Air for a drone's 4.4 kW ducted fan enters through the nose, and this part leads it from the pointed prow back to the first fuselage duct. Lengths count forward from the nose joint and heights from the chines: the prow stands on a disc at z -148, is about 250 mm wide, 240 mm at its waist, and lies 269 mm forward at its sides and 317 mm at its middle, while the duct behind the joint is 142 mm wide and runs from z -89 to -22, with corners of radius 22 mm. Full power at standstill draws about 3 kPa of suction; a pitot tube, 4 mm across and 80 mm long, must stand in the stream at z -48 with its tip 220 mm forward, and its 4 mm hose leaves upward. The shop needs 20 a year and has no money for tools.

The passage changes from a wide mouth to a narrower, flatter section, and its lip follows a pointed prow. Printing in PA12 makes that without a tool. It is built standing on end, so each layer behind the lip is a closed ring.

The mouth is about 218 mm wide outside and narrows smoothly to 142 mm at the joint, where its width, floor and roof match the next duct's. Its upper corners are flatter and lie up to 4 mm inside that duct's outline. The step faces downstream and loses little, and the flange of the nose, into which this part is glued, closes the gap there. The wall is 3.6 to 3.9 mm at the exposed lip and thins to 2 mm at the rear.

The pitot tube can sit inside, because total pressure hardly changes ahead of the fan. A 3 mm thick pylon hangs from the roof and carries a boss 8 mm across and 20 mm long, bored 4.2 mm. The tube's front 50 mm stand free of it. The hose passes a 4.5 mm hole in the roof, where it is sealed so that the suction draws no air from the nose.

The part in build123d (millimetres):

```python
"""Inlet duct. x runs to the left, y aft and z up from the chines; the nose joint is at y -350."""

from functools import cache
from build123d import *

NYLON = 2
TRIM, SEAM = 10, 0.08  # the loft runs so far past the nose joint, and is cut off there; SEAM serves only open sections, and this duct has none
NOSE_SEAM = -350
NOSE_ROWS = [(-666, 25, -19, -40), (-630, 35, -15, -60), (-580, 50, -10, -85), (-520, 67, -4, -96), (-450, 81, 0, -97)]  # y, side x z, belly z
NECK_PLAN = [(66, -422), (116, -470), (126, -619), (58, -628), (19, -667)]  # the neck's half outline
NECK_FLARE = [(-148, 19), (-147, 19), (-144, 12), (-139, 6), (-131, 0.5), (-120, -4), (-105, -6), (-88, -5), (-74, -2.5), (-62, 0), (0, 0)]  # z, spread
CHEEK = (61, -620, -5)  # a point of the neck's sloping top
CHEEK_FALL = (0.62, 0.1)  # outward and aft
INLET_ROWS = [(-690, 123, -146, -44, 56, -14), (-560, 97, -132, -41, 50, -15),  # y, side x, floor z, eave z, roof x z
              (-458, 77, -101, -38, 50, -18), (-420, 73, -90, -38, 50, -20), (NOSE_SEAM, 71, -89, -38, 50, -22)]
INLET_LIP = 4
PITOT, PITOT_AT, PITOT_WAY = (4, 80), (0, -570, -48), -468
AFT = Rot(-90, 0, 0)
ON_END = (Align.CENTER, Align.CENTER, Align.MIN)


def steps(a, b, pitch):
    count = max(round(abs(b - a) / pitch), 1)
    return [a + (b - a) * k / count for k in range(count + 1)]


def between(rows, y):
    """A row at y, on fair curves that pass through the given rows without overshoot and run on straight."""
    rates = [[(v - u) / (b[0] - a[0]) for u, v in zip(a, b)] for a, b in zip(rows, rows[1:])]
    slopes = [rates[0], *([2 * p * q / (p + q) if p * q > 0 else 0 for p, q in zip(a, b)] for a, b in zip(rates, rates[1:])), rates[-1]]
    if not rows[0][0] < y < rows[-1][0]:
        k = 0 if y <= rows[0][0] else -1
        return [v + s * (y - rows[k][0]) for v, s in zip(rows[k], slopes[k])][1:]
    k = max(i for i, r in enumerate(rows) if r[0] < y)
    h = rows[k + 1][0] - rows[k][0]
    t = (y - rows[k][0]) / h
    return [(1 + 2 * t) * (1 - t) ** 2 * a + t * (1 - t) ** 2 * h * p + t * t * (3 - 2 * t) * b + t * t * (t - 1) * h * q
            for a, b, p, q in zip(rows[k], rows[k + 1], slopes[k], slopes[k + 1])][1:]


def mirrored(corners):
    return [(-x, *rest) for x, *rest in corners[::-1]]


def inlet_section(y):
    x, floor, eave, roof_x, roof = between(INLET_ROWS, y)
    rounding = 0.42 * (eave - floor)
    side = [(x, floor, rounding), (x, eave, 0.75 * rounding), (roof_x, roof, 0.6 * rounding)]
    return side + mirrored(side)


def inset(corners, wall, closed=True):
    """The corners moved inward by wall. The ends of an open section stay just short of its rim."""
    points, out = [Vector(c[0], c[1]) for c in corners], []
    for k, p in enumerate(points):
        before, after = p - points[k - 1], points[(k + 1) % len(points)] - p
        a, b = before.normalized(), after.normalized()
        turn = a.cross(b).Z
        if not closed and k in (0, len(points) - 1):
            out.append((p + (b * SEAM - a * wall if k == 0 else b * wall - a * SEAM) / turn, 0))
            continue
        rounding = min(corners[k][2], 0.45 * before.length, 0.45 * after.length)
        out.append((p + Vector(-a.Y - b.Y, a.X + b.X) * (wall / (1 + a.dot(b))), max(rounding - wall * turn / (1 + a.dot(b)), 0.4)))
    return out


def contour(corners, wall=0.0, closed=True):
    """The section as runs of control points: two for a flat, three for a rounded corner."""
    moved, bends = inset(corners, wall, closed), []
    for k, (p, r) in enumerate(moved):
        ends = [p + (q - p).normalized() * min(r, 0.48 * (q - p).length) for q in (moved[k - 1][0], moved[(k + 1) % len(moved)][0])]
        bends.append([ends[0], p, ends[1]] if r else [p])
    runs = []
    for bend, following in zip(bends, bends[1:] + bends[:1] * closed):
        runs += [bend] * (len(bend) > 1) + [[bend[-1], following[0]]]
    return runs


def face_on(plane, runs):
    lift = lambda run: [plane.from_local_coords(Vector(*p)) for p in run]
    return Face(Wire([Edge.make_line(*lift(run)) if len(run) == 2 else Edge.make_bezier(*lift(run)) for run in runs]))


def station(y):
    return Plane.XZ.offset(-y)


@cache
def body(section, start, end, wall=0.0, pitch=25):
    """The solid inside the sections from start to end, less wall."""
    with BuildPart() as solid:
        loft([face_on(station(y), contour(section(y), wall)) for y in steps(start, end, pitch)])
    return solid.part


@cache
def neck_body(wall):
    """The neck between nose and disc: a pointed prow, cheeks with sloping tops, and a waist that flares into the disc."""
    plan = [(x, y, 12) for x, y in NECK_PLAN[::-1]]
    plan += mirrored(plan)
    level = lambda z, spread: face_on(Plane.XY.offset(z), contour(plan, wall - spread))
    with BuildPart() as neck:
        if wall:
            loft([level(NECK_FLARE[0][0] + wall, 0), *(level(z, spread) for z, spread in NECK_FLARE if spread <= 0)], ruled=True)
        else:
            loft([level(*row) for row in NECK_FLARE[:2]])
            loft([level(*row) for row in NECK_FLARE[1:-1]])
            loft([level(*row) for row in NECK_FLARE[-2:]])
        for side in (1, -1):
            split(bisect_by=Plane((side * CHEEK[0], *CHEEK[1:]), z_dir=(side * CHEEK_FALL[0], CHEEK_FALL[1], 1)).offset(-wall), keep=Keep.BOTTOM)
        split(bisect_by=Plane((0, NOSE_ROWS[0][0], CHEEK[2] - 1.5), z_dir=(0, 0.02, 1)).offset(-wall), keep=Keep.BOTTOM)
    return neck.part


front, rear, y = INLET_ROWS[0][0], NOSE_SEAM + TRIM, PITOT_AT[1] + PITOT[1] - 30
roof = lambda y: between(INLET_ROWS, y)[-1]
wall = lambda y: INLET_LIP + (NYLON - INLET_LIP) * (y - front) / (rear - front)
with BuildPart() as envelope:
    add(neck_body(0))
    with Locations((0, NOSE_SEAM)):
        Box(400, NOSE_SEAM - INLET_ROWS[1][0], 400, align=(Align.CENTER, Align.MAX, Align.CENTER))
with BuildPart() as duct:
    add(body(inlet_section, front, rear))
    loft([face_on(station(v), contour(inlet_section(v), wall(v))) for v in steps(front - 2, rear + 2, 25)], mode=Mode.SUBTRACT)
    add(envelope.part, mode=Mode.INTERSECT)
    with BuildSketch(Plane.YZ):  # pylon for the pitot tube
        Polygon((y, PITOT_AT[2]), (y + 20, PITOT_AT[2]), *[(v, roof(v) - NYLON / 2) for v in (y + 20, y - 10)], align=None)
    extrude(amount=1.5, both=True)
    with Locations(Pos(0, y, PITOT_AT[2]) * AFT):
        Cylinder(PITOT[0], 20, align=ON_END)
        Cylinder(PITOT[0] / 2 + 0.1, 50, mode=Mode.SUBTRACT)
    with Locations((0, PITOT_WAY, roof(PITOT_WAY))):  # its hose is sealed in this hole
        Hole(PITOT[0] / 2 + 0.25, 5)

result = duct.part
```
